- Job: keep a toothed rubber track from running off the outer end of its wheel. It must go on after the track.
- Datum: the wheel's outer end face, on its axis.
- Wheel: three bosses with pilots for 2.9 mm screws at 44 mm radius, 120° apart, each up to 7 mm across. Its rim is open inside to 53.9 mm radius, 13 mm deep.
- A retaining disc of 26 mm radius in the middle must stay reachable.
- Track: tooth tips at 55.7 mm radius, belt from 59.2 to 61.8 mm, ribs beyond that. Its edge lies 0.5 mm inside the datum face.
- A side cover stands 2.9 mm outside that face near the rim.
- Load: 60 N sideways, when the robot is dragged across the pool deck.
- Chlorinated water and grit; 80,000 a year.

The track's teeth end at 55.7 mm radius, so I take the flange out to 60.4 mm. It overlaps teeth and belt by 4.7 mm and still stays 1.4 mm below the belt's outside, clear of the floor. A small bevel on the inner edge leads the belt back in.

Only 2.9 mm is free under the side cover, so the plate is 2 mm thick. Alone it would be limp between three screws. A spigot 12 mm deep stands just inside the wheel's rim and turns the ring into an angle section. With 60 N spread over 30 mm of edge, about 5 mm beyond the spigot, the plate sees 60 × 5 / (30 × 2²/6) = 15 MPa, which PP bears.

The ring between the screws is worse off. With the load midway between two of them, each holds 30 N at a lever of 58 × sin 60° = 50 mm. With a spigot only 8 mm deep, the angle section's modulus at the spigot's free edge would be about 45 mm³ and the ring would see up to 30 × 50 / 45 = 33 MPa, and PP yields at about that. At 12 mm deep the modulus is about 86 mm³, so the ring sees up to 30 × 50 / 86 = 17 MPa, and 1 mm stays free in the rim.

The spigot has 0.65 mm of play all round, so the screws centre the ring. Its 39.5 mm inner radius leaves the retaining disc free. It is a plain injection moulding, parted at the rim.

The model, in build123d:

```python
"""Wheel flange. Screwed on after the track, which it keeps from running off; its spigot stiffens it.
Drawn on the wheel's axis with z outward; the wheel's outer end face, the datum, lies at z = 64."""

import math
from build123d import *

DRAFT = math.tan(math.radians(0.6))  # on the wheel's rim
SMALL_CLEAR = 3.3
TRACK_PITCH = 9.75
WHEEL_TEETH = 39
TRACK_WIDTH = 44
BELT = 2.6
TOOTH_HIGH = 3.5
PITCH_R = WHEEL_TEETH * TRACK_PITCH / math.tau
TRACK_R = PITCH_R - BELT / 2  # inside of the belt
FLANGE_R, FLANGE_THICK = TRACK_R + 1.2, 2  # outer radius and thickness of the plate
WHEEL_TO = 64
FLANGE_SCREW_R = 44
UP = (0, 0, 1)


def polar(r, angle):
    return r * math.cos(math.radians(angle)), r * math.sin(math.radians(angle))


def taper(at, way, length, d, draft=DRAFT):
    """A round boss or core pin that is d across at its root and thinner toward its tip."""
    plane = Plane(at, z_dir=way)
    return Solid.make_cone(d / 2, d / 2 - draft * length, length, plane) if draft else Solid.make_cylinder(d / 2, length, plane)


def pin(at, way, length, d):
    return taper(at, way, length, d, 0)


def turned(points, at=(0, 0, 0)):
    """An outline (r, z) revolved about the upright through at."""
    with BuildPart() as part:
        with BuildSketch(Plane.XZ):
            Polygon(*points, align=None)
        revolve(axis=Axis.Z)
    return part.part.translate(at)


WHEEL_R = TRACK_R + DRAFT * TRACK_WIDTH / 2
WHEEL_INSIDE = WHEEL_R - TOOTH_HIGH - 2
FLANGE_SCREWS = [polar(FLANGE_SCREW_R, 120 * k) for k in range(3)]

r, top = WHEEL_INSIDE - 0.65, WHEEL_TO + FLANGE_THICK
with BuildPart() as flange:
    add(turned([(FLANGE_SCREW_R - 4.5, WHEEL_TO), (r - 2, WHEEL_TO), (r - 1.85, WHEEL_TO - 12), (r - 0.75, WHEEL_TO - 12), (r - 0.15, WHEEL_TO - 11), (r, WHEEL_TO),
                (FLANGE_R - 1, WHEEL_TO), (FLANGE_R, WHEEL_TO + 0.5), (FLANGE_R, top), (FLANGE_SCREW_R - 4.5, top)]))
    add([pin((x, y, WHEEL_TO), UP, FLANGE_THICK, SMALL_CLEAR) for x, y in FLANGE_SCREWS], mode=Mode.SUBTRACT)

result = flange.part
```
